Design the shaft that brings a belt's drive into a robot's shoulder gear. It turns at up to 6,000 rpm and carries 1.6 N m at peak, the gear's losses included, reversing constantly.

Everything on it has a 10 mm bore. From the gear end, in order:
- wave generator, 13.5 mm long, keyway for a 3 mm key
- ball bearing, 8 mm
- spacer, 3 mm
- ball bearing, 8 mm
- belt pulley, 12.1 mm, keyway for a 3 mm key

The whole stack must be clamped endwise without play and come apart for service from the pulley end. Beyond the generator there is 4.8 mm of free room before the next screw heads. A 15 mm washer may cover the pulley's face. The gear is greased. 1,500 a year.

One central screw can clamp the whole stack if the shaft has a head at the other end. I turn a 14 mm head, 2 mm thick, which fits the 4.8 mm of room. The far end is tapped M4.

The stack is 44.6 mm long, but the shaft ends 44.3 mm from the head. That 0.3 mm makes the washer press on the pulley and not on the shaft.

Two keyways, 3 wide, 10 long and 1.8 deep, carry the torque. At a 5 mm radius, 1.6 N m is 320 N. On about 7 × 1.2 mm of key flank that makes 38 MPa, which is low enough for reversing drive. A set screw would mark the shaft and could work loose.

The material is 42CrMo4 bar, turned and then milled for the keyways. Blackening protects it without building up on the bearing fits.

CAD program (build123d, mm):

```python
"""J2 input shaft."""

import math
from types import SimpleNamespace as Sizes
from build123d import *

CENTRE = (0, 0)
KEYS = {3: (1.8, 1.4), 5: (3, 2.3)}  # DIN 6885, by width: the keyway's depth in the shaft and in the hub
EDGE = 0.3  # chamfer on turned pieces
PITCH = {3: 0.5, 4: 0.7, 5: 0.8, 6: 1, 8: 1.25, 20: 1}
SIDES = {"+Z": Plane.XY, "-Z": Plane((0, 0, 0), (1, 0, 0), (0, 0, -1)), "-Y": Plane.XZ, "+Y": Plane((0, 0, 0), (1, 0, 0), (0, 1, 0)),
         "+X": Plane.YZ, "-X": Plane((0, 0, 0), (0, -1, 0), (-1, 0, 0))}


def polar(radius, angle, at=CENTRE):
    return at[0] + radius * math.cos(math.radians(angle)), at[1] + radius * math.sin(math.radians(angle))


def circle_of(diameter, count, start=0, at=CENTRE):
    return [polar(diameter / 2, start + 360 * k / count, at) for k in range(count)]


def rounded_box(x0, y0, x1, y1, r):
    return [(x1 - r, y1 - r, r), (x0 + r, y1 - r, r), (x0 + r, y0 + r, r), (x1 - r, y0 + r, r)]


def lobes(circles, plane=Plane.XY, inset=0):
    """A face whose edge runs anticlockwise round circles (x, y, r) and along their tangents; r < 0 is a hollow."""
    circles = [(x, y, r - inset) for x, y, r in circles]
    normals = [math.degrees(math.atan2(b[1] - a[1], b[0] - a[0]) - math.acos((a[2] - b[2]) / math.dist(a[:2], b[:2])))
               for a, b in zip(circles, circles[1:] + circles[:1])]
    with BuildLine() as rim:
        for k, (x, y, r) in enumerate(circles):
            come, go, ahead = normals[k - 1], normals[k], circles[(k + 1) % len(circles)]
            turn = (go - come) % 360 - 360 * (r < 0)
            ThreePointArc(*[polar(r, come + turn * part, (x, y)) for part in (0, 0.5, 1)])
            Line(polar(r, go, (x, y)), polar(ahead[2], go, ahead))
    return plane * Face(rim.wire())


def arc_slot(radius, wide, half):
    """A slot with round ends that follows a circle about the origin, half degrees each way from +x."""
    with BuildSketch() as slot:
        with BuildLine(mode=Mode.PRIVATE):
            path = CenterArc(CENTRE, radius, -half, 2 * half)
        SlotArc(path, wide)
    return slot.face()


def flat(points, plane=Plane.XY):
    return plane * Face(Wire.make_polygon([(x, y, 0) for x, y in points]))


def stepped(steps, outward, edge):
    """(r, z) along a turned side of steps (diameter, up to z), with its standing corners chamfered."""
    points, z0 = [], 0
    for k, (d, z1) in enumerate(steps):
        for z, other, way in ((z0, k - 1, 1), (z1, k + 1, -1)):
            rise = (d - steps[other][0]) / 2 * outward if 0 <= other < len(steps) else d
            if d and rise > edge + 0.25:
                points += [(d / 2 - outward * edge, z), (d / 2, z + way * edge)][::way]
            else:  # a low step is all chamfer
                points.append((d / 2, z + way * max(rise, 0)))
        z0 = z1
    return points


def turned(outside, inside=None, edge=EDGE):
    """Sizes of a turned piece: steps (diameter, up to z) outside and inside, from z = 0."""
    length = outside[-1][1]
    return Sizes(outside=stepped(outside, 1, edge), inside=stepped(inside or [(0, length)], -1, edge), length=length)


def section(piece):
    return flat(piece.outside + piece.inside[::-1], Plane.XZ)


def pocket(level, x0, y0, x1, y1, r, high=3, turn=0):
    return Sizes(kind="pocket", level=level, box=(x0, y0, x1, y1), high=high, r=r, turn=turn)


def tapped(places, d, top, depth, through=False, deeper=0, sink=0):
    return Sizes(kind="tapped", places=places, d=d, top=top, depth=depth, through=through, sink=sink, core=round(d - PITCH[d], 1), deeper=0 if through else deeper or 2 * PITCH[d])


def groove_face(cut):
    r, (x, y), out = cut.wide / 2, cut.shoulder, cut.d / 2 + 1
    with BuildLine() as rim:
        ThreePointArc((cut.root, -r), (cut.root - r, 0), (cut.root, r))
        for side in (1, -1):
            Line((cut.root, side * r), (x, side * r))
            RadiusArc((x, side * r), (x + cut.tip, side * y), -side * cut.tip)
        Polyline((x + cut.tip, y), (out, y), (out, -y), (x + cut.tip, -y))
    return Plane.XY.offset(cut.floor) * Face(rim.wire())


def keyway(shaft, key, level):
    wide, long = key
    return pocket(shaft / 2 - KEYS[wide][0], -wide / 2, level - long / 2, wide / 2, level + long / 2, wide / 2 - 0.05, KEYS[wide][0])


def on_side(side, place):
    """A place as x, y of the side's plane."""
    whole = list(place)
    whole.insert("XYZ".index(side[1]), 0)
    local = SIDES[side].to_local_coords(Vector(whole))
    return local.X, local.Y


def cutter(cut):
    """What one hole or seat takes away."""
    r, top = cut.d / 2, cut.top
    if cut.kind == "seat":
        mouth = [(r, top - cut.lead), (r + cut.lead, top)] if cut.lead else [(r, top)]
        outline = [(cut.island / 2, cut.floor), (r, cut.floor), *mouth, (cut.island / 2, top)]
    elif cut.kind == "drilled" and not cut.deeper:
        mouth = [(r, top - cut.sink / 2 + r), (cut.sink / 2, top)] if cut.sink else [(r, top)]
        outline = [(0, top - cut.depth), (r, top - cut.depth), *mouth, (0, top)]
    else:
        end, core = top - cut.depth, cut.core / 2
        point = [(0, end - cut.deeper - core * math.tan(math.radians(20))), (core, end - cut.deeper), (core, end)] if cut.deeper else [(0, end)]
        mouth = [(r, top - cut.sink / 2 + r), (cut.sink / 2, top)] if cut.sink else [(r, top)]
        outline = [*point, (r, end), *mouth, (0, top)]
    return Solid.revolve(flat(outline, Plane.XZ), 360, Axis.Z)


def machined(cuts):
    """Cuts faces, pockets, seats and holes into the part that is being built."""
    for side, features in cuts.items():
        tools = []
        for cut in features:
            if cut.kind in ("facing", "pocket"):
                (x0, x1), (y0, y1) = map(sorted, zip(on_side(side, cut.box[:2]), on_side(side, cut.box[2:])))
                plane = SIDES[side].offset(cut.level)
                floor = lobes(rounded_box(x0, y0, x1, y1, cut.r), plane) if cut.r else flat([(x0, y0), (x1, y0), (x1, y1), (x0, y1)], plane)
                tools.append(Solid.extrude(floor, plane.z_dir * cut.high).rotate(Axis((0, 0, 0), plane.z_dir), cut.turn))
            elif cut.kind == "channel":
                tools.append(SIDES[side].offset(cut.level) * Solid.extrude(arc_slot(cut.radius, cut.wide, cut.half), (0, 0, cut.high)))
            elif cut.kind == "grooves":
                tool = Solid.extrude(groove_face(cut), (0, 0, cut.top - cut.floor))
                tools += [tool.moved(SIDES[side].location * Rot(0, 0, 360 * k / cut.count)) for k in range(cut.count)]
            else:
                tool = cutter(cut)
                tools += [tool.moved(SIDES[side].location * Pos(*on_side(side, place))) for place in cut.places]
        add(tools, mode=Mode.SUBTRACT)


HTD5 = Sizes(name="HTD 5M", pitch=5, width=9, line=0.57, back=1.1, groove=3.1, depth=2.16, tip=0.43, tooth=((0.55, 1.9), (1.3, 0)), face=10, rim=1)
PULLEY_NOSE = 1.1  # bears on a bearing's inner ring
CUP_20 = Sizes(d=70, wide=7.5, holes=circle_of(62, 12), teeth=50.8, low=21.3, boss=32, thick=4.3, bore=16, boss_holes=circle_of(24, 8), screw=5, hub=21, hub_in=4.5, shaft=10, key=(3, 10))
BEARINGS = {"6814": (70, 90, 10), "6810": (50, 65, 7), "6708": (40, 50, 6), "6000": (10, 26, 8), "686": (6, 13, 5), "684": (4, 9, 4)}
SPACER = Sizes(bore=10, d=14.5, thick=3)  # between the inner rings of the input bearings
GENERATOR_NOSE = 1.5  # bears on the first of them
J2_HUB = Sizes(d=76, thick=5, pilot=34, web=12, screw=5, screw_long=16, screws=circle_of(62, 12, 15))
SHOULDER = Sizes(cup=CUP_20, hub=J2_HUB, side=61.5, cheek=71, spline=53, bearing="6814", bearing_at=33, neck=44, seal=(80, 100, 7), flange=96, flange_thick=5, screw=4,
                 screws=circle_of(88, 8, 22.5), jacks=circle_of(88, 2), lid=7, ring=2.7, flats=0, zero=polar(45, 90))


def with_holes(shape, cuts=None):
    with BuildPart() as piece:
        revolve(section(shape), Axis.Z)
        machined(cuts or {})
    return piece.part


def input_stack(j):
    """Levels above the circular spline: first bearing, second bearing, the housing's top."""
    first, wide = GENERATOR_NOSE, BEARINGS["6000"][2]
    return first, first + wide + SPACER.thick, first + 2 * wide + SPACER.thick


def pulley_middle(form):
    return PULLEY_NOSE + form.rim + form.face / 2


SHAFT_HEAD = 2


def input_keys(j, form):
    """Levels on the input shaft: the middles of the generator's key and the pulley's, and the shaft's end."""
    lid = SHAFT_HEAD + j.cup.hub_in + j.cup.wide
    pulley, long = lid + input_stack(j)[2], pulley_middle(form) + form.face / 2 - 0.3
    return (SHAFT_HEAD + lid + GENERATOR_NOSE) / 2, round(pulley + long / 2 - 0.3, 1), round(pulley + long, 1)


def input_shaft(j, form):
    *keys, top = input_keys(j, form)
    return turned([(14, SHAFT_HEAD), (j.cup.shaft, top)]), {"+X": [keyway(j.cup.shaft, j.cup.key, level) for level in keys], "+Z": [tapped([CENTRE], 4, top, 8.5)]}


result = with_holes(*input_shaft(SHOULDER, HTD5))
```
